We need the frame bracket of a door closer, 200,000 a year. Two 5 mm wood screws, 44 mm apart on a level line, hold it flat on the frame; the point midway between them is 198.5 mm from the hinge. The fitter picks the closing strength by placing the arm's pivot at either 188 or 209 mm from the hinge, using the same screws. The pivot is upright, 10 mm out from the frame. On it turns a link 11.6 mm high that reaches 4.7 mm behind the pivot and swings up to 96 degrees each way. The pivot pin has a 5.2 mm shank and a 4 mm tail, and must be held at both ends. Slams press about 1,220 N through it, mostly into the frame.

The two pivot places lie 10.5 mm either side of the screws' midpoint. So one bracket with its pivot 10.5 mm off centre gives both, simply by being turned end for end.

A channel holds the pin at top and bottom. I fold it from 2 mm DC01 strip, 58 mm long and 16.2 mm high, which leaves 12.2 mm inside for the 11.6 mm link. The back wall is 8 mm behind the pivot, clear of the link's 4.7 mm. The flanges rise to a rounded peak at the pin, about 17 mm from the frame, and fall away to 5 mm at the ends, which gives the link room to swing.

One flange has a 5.4 mm hole for the pin's shank and the other a 4.2 mm hole for its tail, so the shank's shoulder rests on the inside of the second flange. Half the load on the tail gives 610 N / (4 × 2 mm), about 76 MPa of bearing pressure. One screw hole is round, 5.5 mm; the other is a slot that accepts screws 36 to 44 mm apart.

CAD program (FreeCAD, mm):

```python
"""Shoe. x = 0 lies on the door frame; the pivot is off centre, so reversing the shoe changes the power."""

import FreeCAD as App
import Part
from FreeCAD import Vector

RIVET_PLAY = 0.2
SHOE_L, SHOE_H, SHOE_T, SHOE_R, SHOE_LIP, SHOE_PEAK, SHOE_NOSE_R = 58, 16.2, 2, 1, 5, 18, 7
PIVOT_OFFSET = 10.5
PIVOT_OUT = 10
PIVOT_D = 5.2
PIVOT_TAIL = 4
SHOE_FIX, SHOE_HOLE, SHOE_HOLE_Y, SHOE_SLOT = 40, 5.5, 22, 8  # for 5 mm screws

X, Y, Z = Vector(1, 0, 0), Vector(0, 1, 0), Vector(0, 0, 1)


def edges_at(shape, x, axis):
    """Edges parallel to axis whose centre lies at x."""
    return [
        e for e in shape.Edges
        if abs(e.CenterOfMass.x - x) < 1e-6
        and abs(abs(e.tangentAt(e.FirstParameter).dot(axis)) - 1) < 1e-6
    ]


outline = Part.makePolygon([
    Vector(x, y, -SHOE_H / 2)
    for x, y in [(0, -SHOE_L / 2), (0, SHOE_L / 2), (-SHOE_LIP, SHOE_L / 2), (-SHOE_PEAK, PIVOT_OFFSET),
                 (-SHOE_LIP, -SHOE_L / 2), (0, -SHOE_L / 2)]
])
shoe = Part.Face(outline).extrude(Z * SHOE_H)
shoe = shoe.makeFillet(SHOE_T, edges_at(shoe, -SHOE_LIP, Z))
shoe = shoe.makeFillet(SHOE_NOSE_R, edges_at(shoe, -SHOE_PEAK, Z))
shoe = shoe.makeFillet(SHOE_R + SHOE_T, edges_at(shoe, 0, Y))

channel = Part.makeBox(SHOE_PEAK, 2 * SHOE_L, SHOE_H - 2 * SHOE_T,
                       Vector(-SHOE_T - SHOE_PEAK, -SHOE_L, -SHOE_H / 2 + SHOE_T))
channel = channel.makeFillet(SHOE_R, edges_at(channel, -SHOE_T, Y))

pivot = Vector(-PIVOT_OUT, PIVOT_OFFSET, 0)
tail_hole = Part.makeCylinder((PIVOT_TAIL + RIVET_PLAY) / 2, 2 * SHOE_H, pivot - Z * SHOE_H)
pivot_hole = Part.makeCylinder((PIVOT_D + RIVET_PLAY) / 2, SHOE_H, pivot)

screw_hole = Part.makeCylinder(SHOE_HOLE / 2, SHOE_T, Vector(-SHOE_T, SHOE_HOLE_Y, 0), X)

slot_r = SHOE_HOLE / 2
slot_y1 = SHOE_HOLE_Y - SHOE_FIX - SHOE_SLOT / 2
slot_y2 = SHOE_HOLE_Y - SHOE_FIX + SHOE_SLOT / 2
a, b = Vector(0, slot_y1, -slot_r), Vector(0, slot_y2, -slot_r)
c, d = Vector(0, slot_y2, slot_r), Vector(0, slot_y1, slot_r)
slot = Part.Wire([
    Part.LineSegment(a, b).toShape(),
    Part.Arc(b, Vector(0, slot_y2 + slot_r, 0), c).toShape(),
    Part.LineSegment(c, d).toShape(),
    Part.Arc(d, Vector(0, slot_y1 - slot_r, 0), a).toShape(),
])
screw_slot = Part.Face(slot).extrude(X * -SHOE_T)

result = shoe.cut(channel).cut(tail_hole).cut(pivot_hole).cut(screw_hole).cut(screw_slot)
Part.show(result)
```
